- Job: holds the left front castor of a warehouse robot beside its chassis, and takes one screw of the battery drawer.
- Datum: floor under the drive axle; x to the left, y to the rear, z up.
- Chassis side: a steel wall with its outer face at x 87, from y −216 to −131 and z 61 to 160. A steel shelf lies above, underside z 160, out to x 92.
- Castor: M10 stem, 15 mm long, at x 121.5, y −190; its shoulder bears upward at z 61.
- Drawer: an ear lies against the plane y −216, with an M4 screw at x 100, z 82.
- Load: 400 N upward in a knock. The castor trails 19 mm, so this can act that much farther out than the stem.
- Room: the nose cover's inside is at x 144 at the front edge.
- Quantity: 30 a year.

The load can act at x 140.5, which is 53.5 mm out from the wall. A flat seat alone, 50 mm long and 3 mm thick, would see 400 × 53.5 / 75 = 285 MPa at the wall, above the 235 MPa yield of mild steel. Plate 4 mm thick would cure it, at 400 × 53.5 / 133 = 161 MPa, and with less metal than a folded leg. But the drawer's screw needs an upright face here anyway, and one fold gives that and a much stiffer seat.

So the bracket is an L in 3 mm steel, laser cut, folded and welded to wall and shelf. The seat lies at z 61 and takes the stem in a 10.5 mm hole, which leaves 12 mm of thread for a nut. The leg rises at the front edge to the shelf. It is 99 mm deep at the wall, where the bending is greatest, and tapers outward.

The leg's front face lies in the plane of the drawer's ear, so it also holds the pressed-in M4 nut. The seat ends at x 138, inside the nose.

The model, in CadQuery:

```python
"""Left castor bracket."""

import cadquery as cq

CLINCH = {3: (4.2, 6.3, 1.5), 4: (5.4, 7.9, 2), 5: (6.4, 8.7, 2), 6: (8.7, 11, 4), 8: (10.5, 12.7, 5.5)}  # hole, body, height
NOSE_Y = 250
FRONT_CASTOR = (121.5, -190)
SHELF_Z = 160
STEEL_T = 3
CHEEK_X = 84  # inner faces
CHEEK_OUT = CHEEK_X + STEEL_T
CHEEK_NOSE = -216
CASTOR_SEAT = (138, -166)  # a front castor's bracket reaches so far out and back
PAN_EAR = (100, 82)  # x, z
CASTOR_H = 61


def make_left_castor_bracket():
    """The seat of a front castor; its leg braces it up to the shelf, and takes the battery pan's screw."""
    bracket = (
        cq.Workplane("YZ", origin=(CHEEK_OUT, 0, 0))
        .moveTo(CHEEK_NOSE, SHELF_Z)
        .lineTo(CHEEK_NOSE, CASTOR_H + 2 * STEEL_T)
        .tangentArcPoint((2 * STEEL_T, -2 * STEEL_T))
        .lineTo(CASTOR_SEAT[1], CASTOR_H)
        .lineTo(CASTOR_SEAT[1], CASTOR_H + STEEL_T)
        .lineTo(CHEEK_NOSE + 2 * STEEL_T, CASTOR_H + STEEL_T)
        .tangentArcPoint((-STEEL_T, STEEL_T))
        .lineTo(CHEEK_NOSE + STEEL_T, SHELF_Z)
        .close()
        .extrude(CASTOR_SEAT[0] - CHEEK_OUT)
    )
    beside_leg = (
        cq.Workplane("XZ")
        .polyline([(CASTOR_SEAT[0], CASTOR_H + 12), (CASTOR_SEAT[0], SHELF_Z), (CHEEK_OUT + 8, SHELF_Z), (PAN_EAR[0] + 10, PAN_EAR[1] + 14)])
        .close()
        .extrude(NOSE_Y)
    )
    castor_hole = cq.Workplane("XY", origin=(*FRONT_CASTOR, CASTOR_H)).circle(10.5 / 2).extrude(STEEL_T)
    pan_hole = cq.Workplane("XZ", origin=(PAN_EAR[0], CHEEK_NOSE, PAN_EAR[1])).circle(CLINCH[4][0] / 2).extrude(-STEEL_T)
    return bracket.cut(beside_leg).cut(castor_hole).cut(pan_hole)


result = make_left_castor_bracket()
```
